A soldering tool has a guide rail on a flat plate and, parallel to it, an 8 mm hardened rod on which the slides are locked. This part holds one end of the rod and also stops the slides at the end of their travel.

Measure Y from the rail's centreline and Z from the plate's front face. The rod's axis is at Y 38, Z 8. The plate reaches only to Y ±22. It has M3 threads at Y ±15, and a groove 9.05 mm wide and 1 mm deep along Y 0 that also locates the rail. Between rail end and plate end there are 10.5 mm.

The rod must stay parallel to the rail and not shift under 30 N along its length. It is fitted by sliding it in endways. Quantity is 400 a year, and the same part should serve both ends.

Since the rod lies 16 mm beyond the plate's edge, the part becomes a bar that overhangs: 66 mm long, 10 mm wide and 16 mm high, milled from 6061-T6 and anodised.

A tongue 9 mm wide and 0.8 mm deep enters the rail's groove, so rod and rail take their direction from the same cut. It stops short of the groove's floor, and the block seats on the plate's face. Two M3 screws sit in counterbores 6 mm deep, with 10 mm of block under their heads.

The rod's bore is reamed to 8.03 mm and countersunk on both faces, so the rod enters from either side and the part fits both ends. An M3 set screw comes down from the top through 4 mm of thread. At μ = 0.15 on two sides, 30 N needs only 100 N from it.

CAD program (build123d, mm):

```python
"""End block."""

from build123d import *

CLEAR = {2.5: 2.9, 3: 3.4}  # clearance holes
LEAD_IN = 0.3
SLIP = 0.03  # a reamer so much over size takes stock shaft, tube or dowel
RAIL_W = 9
BASE_W = 44
BASE_T = 8
ROW = 15  # the two screws stand at Y -15 and Y 15
BLOCK_W, BLOCK_L, BLOCK_H, BLOCK_SINK_D, BLOCK_SINK = 10, 66, 16, 8.5, 6
BLOCK_TONGUE = 0.8  # keys into the rail's groove, so that rod and rail run parallel
ROD_D, ROD_Y, ROD_Z = 8, 38, 16  # ROD_Z is from the plate's back, BASE_T behind the face on which the block seats
DOWN = (Align.CENTER, Align.CENTER, Align.MAX)

with BuildPart() as block:
    with BuildSketch():
        with Locations((0, (BLOCK_L - BASE_W) / 2)):
            RectangleRounded(BLOCK_W, BLOCK_L, 1)
    extrude(amount=BLOCK_H)
    chamfer(block.edges().group_by(Axis.Z)[-1], LEAD_IN)
    with Locations((0, -ROW, BLOCK_H), (0, ROW, BLOCK_H)):
        CounterBoreHole(CLEAR[3] / 2, BLOCK_SINK_D / 2, BLOCK_SINK)
    Box(BLOCK_W, RAIL_W, BLOCK_TONGUE, align=DOWN)
    for side in (-1, 1):
        with Locations(Plane((side * BLOCK_W / 2, ROD_Y, ROD_Z - BASE_T), z_dir=(side, 0, 0))):
            CounterSinkHole((ROD_D + SLIP) / 2, (ROD_D + SLIP) / 2 + LEAD_IN, counter_sink_angle=90)
    with Locations((0, ROD_Y, BLOCK_H)):
        Cylinder(3 / 2, BLOCK_H / 2, align=DOWN, mode=Mode.SUBTRACT)  # M3 set screw

result = block.part
```
